A robot's turret swings on its base through slightly more than a full turn, so its end stop has to move. Please design the sliding block. It runs in a slot in the iron base, 46.4 mm wide and 236 mm long, and must travel 40 mm each way from the middle.

Heights are from the slot floor. A 36 mm steel dog on the turret pushes the block; its lower end is at 62 mm and the turret's underside at 79 mm. On each side the block carries a soft crush pin, 32 mm across and 63 mm long with its pad, on an M10 stud. The pins' axis is at 43 mm, 1 mm inward of the slot's centre line. A keeper bar, 100 mm long, covers the slot's outer edge: underside at 18.5 mm, inner edge 16.5 mm outside the centre line.

The motor pushes with 12 kN. A crash brings 155 kN, after which the stops are replaced. We need 400 a year.

The slot sets the upright's length: 236 − 2 × 63 − 2 × 40 = 30 mm. At 77 mm tall, it overlaps the dog by 15 mm and clears the turret by 2.

The dog pushes about 26 mm above the pins, so the block wants to tip. A foot 90 mm long and 18 mm thick spreads that couple. Above the foot, the outer side is cut back 7 mm, which leaves a ledge under the keeper with 0.5 mm of play.

In a crash the couple is 155 kN × 26.5 mm = 4.1 kN m. Less its 10 mm thread, the 39 by 30 mm upright sees 4,100,000 / 4,350 = 940 MPa, beyond yield even for hardened and tempered 42CrMo4, so the bent block is replaced with its pins. At motor torque the stress is only 73 MPa. Radii of 8.5 mm ease the corners at the foot.

The T-shape is milled from flat bar, 46 mm wide. One M10 thread right through takes both studs.

CAD program (CadQuery, mm):

```python
"""Stop block: x runs along the slot, y up from the slot floor, and z outward from the block's inner side."""

import cadquery as cq

DOG_R = 212
SLOT_X = -213
SLOT_FLOOR = 187
STOP_BLOCK_L, STOP_BLOCK_W, STOP_BLOCK_H, STOP_FOOT_L, STOP_FOOT_T, STOP_LEDGE = 30, 46, 77, 90, 18, 7
CRUSH_Z = 230

STOP_BLOCK_SIDE = [(STOP_FOOT_L / 2, 0), (STOP_FOOT_L / 2, STOP_FOOT_T), (STOP_BLOCK_L / 2, STOP_FOOT_T), (STOP_BLOCK_L / 2, STOP_BLOCK_H)]

block = (
    cq.Workplane("XY")
    .polyline(STOP_BLOCK_SIDE + [(-u, v) for u, v in reversed(STOP_BLOCK_SIDE)])
    .close()
    .extrude(STOP_BLOCK_W)
    .edges("|Z and (<X or >X or >Y)")
    .fillet(2)
    .edges(cq.selectors.BoxSelector(
        (-STOP_BLOCK_L / 2 - 1, STOP_FOOT_T - 1, 1),
        (STOP_BLOCK_L / 2 + 1, STOP_FOOT_T + 1, STOP_BLOCK_W - 1),
    ))
    .fillet(8.5)
    .faces(">Z")
    .edges()
    .chamfer(0.5)
)

# keeper ledge
ledge = (
    cq.Workplane("XY", origin=(0, STOP_FOOT_T + 32, STOP_BLOCK_W - STOP_LEDGE))
    .rect(STOP_FOOT_L, 64)
    .extrude(STOP_LEDGE + 1)
)

# crush pin studs
stud_hole = (
    cq.Workplane("YZ", origin=(0, CRUSH_Z - SLOT_FLOOR, STOP_BLOCK_W / 2 + SLOT_X + DOG_R))
    .circle(10 / 2)
    .extrude(STOP_BLOCK_L, both=True)
)

result = block.cut(ledge).cut(stud_hole)
```
